- Holds a small gear motor and the pivot of the cam that it drives, inside a padlock.
- Datum: the motor's axis at its mounting face; z up along the shaft, y to the back.
- Motor: 10 mm wide in x, 12 in y, hanging below; pilot 4 mm across, two M1.6 threads at y ±4.5.
- A crank disc, radius 5.3, turns with the shaft at z 10.2 to 11.7.
- Cam: axis at x 10.5, underside at z 12.2, with a journal 3.8 mm across and 5 mm long below it. The cam's heavy load goes elsewhere; only turning forces arrive here.
- Fixed to a wall at y -7.2: an M2.5 thread at x 10.2, z -4.7, and a 2.55 mm peg 5 mm below it.
- Room: x -5.8 to 14.7, y ±7.2.
- Damp, -30 to +60 °C; 50,000 a year.

The crank works only if the two axes stay 10.5 mm apart, so one piece holds both. Glass-filled nylon is stiff enough and makes a fair bearing, and injection moulding forms plate, post and tab together.

The motor hangs under a plate 1.8 mm thick, with a 4.2 mm hole for its pilot and two for its screws. Beside it a round post, 7.2 mm across at its foot, rises to z 12.2 and carries the cam. Its 4 mm bore bears over the top 5 mm only; below that it is opened out, which keeps the wall even. The post clears the crank disc by more than 1.5 mm.

A tab reaches down along the wall, 1.1 mm clear of the motor. Its slot, open at the bottom, takes both the screw and the peg. The peg stops the mount from turning about its single screw.

CAD program (CadQuery, mm):

```python
"""Motor mount, drawn from the padlock's origin: the motor's axis meets its mounting face at x -18.5, y 0, z 56.7."""

import cadquery as cq

DRAFT = 1
INNER = 24.3
FLOOR = -7.2
RIB = 7.2
CAM_X = -8
CAM_Z = 68.9
JOURNAL_D = 4
JOURNAL_L = 5
REACH = 10.5
MOTOR_X, MOTOR_Z, MOTOR_SCREWS, MOUNT_T = CAM_X - REACH, 56.7, 9, 1.8
TAB_X, TAB_SCREW_Z, TAB_PEG_Z, TAB_T = -8.3, 52, 47, 2

plate = cq.Workplane("XY", origin=(-INNER + 0.5, FLOOR, MOTOR_Z)).box(
    TAB_X + 4.1 + INNER - 0.5, RIB - 0.2 - FLOOR, MOUNT_T, centered=False
)

tab = (
    cq.Workplane(
        cq.Plane(
            origin=(TAB_X, FLOOR + TAB_T / 2 + 0.03, MOTOR_Z),
            xDir=(1, 0, 0),
            normal=(0, 0, -1),
        )
    )
    .rect(8.2, TAB_T + 0.06)
    .extrude(MOTOR_Z - TAB_PEG_Z + 2, taper=0.6)
)

# an open slot takes the screw and the body's peg
slot = (
    cq.Workplane("XZ", origin=(TAB_X, FLOOR, TAB_SCREW_Z))
    .moveTo(-1.4, -9)
    .lineTo(-1.3, 0)
    .threePointArc((0, 1.3), (1.3, 0))
    .lineTo(1.4, -9)
    .close()
    .extrude(-TAB_T - 1)
)

boss = (
    cq.Workplane("XY", origin=(CAM_X, 0, MOTOR_Z + MOUNT_T))
    .circle(3.6)
    .extrude(CAM_Z - MOTOR_Z - MOUNT_T, taper=DRAFT)
)

bore = (
    cq.Workplane("XY", origin=(CAM_X, 0, MOTOR_Z))
    .circle(JOURNAL_D / 2 + 0.3)
    .extrude(CAM_Z - JOURNAL_L - MOTOR_Z, taper=DRAFT)
)

result = (
    plate.union(tab)
    .cut(slot)
    .union(boss)
    .faces(">Z")
    .workplane(origin=(CAM_X, 0, CAM_Z))
    .hole(JOURNAL_D)
    .cut(bore)
    .faces(">Z")
    .workplane(origin=(MOTOR_X, 0, CAM_Z))
    .hole(2 * 2.1)
    .rarray(1, MOTOR_SCREWS, 1, 2)
    .hole(2 * 0.9)
)
```
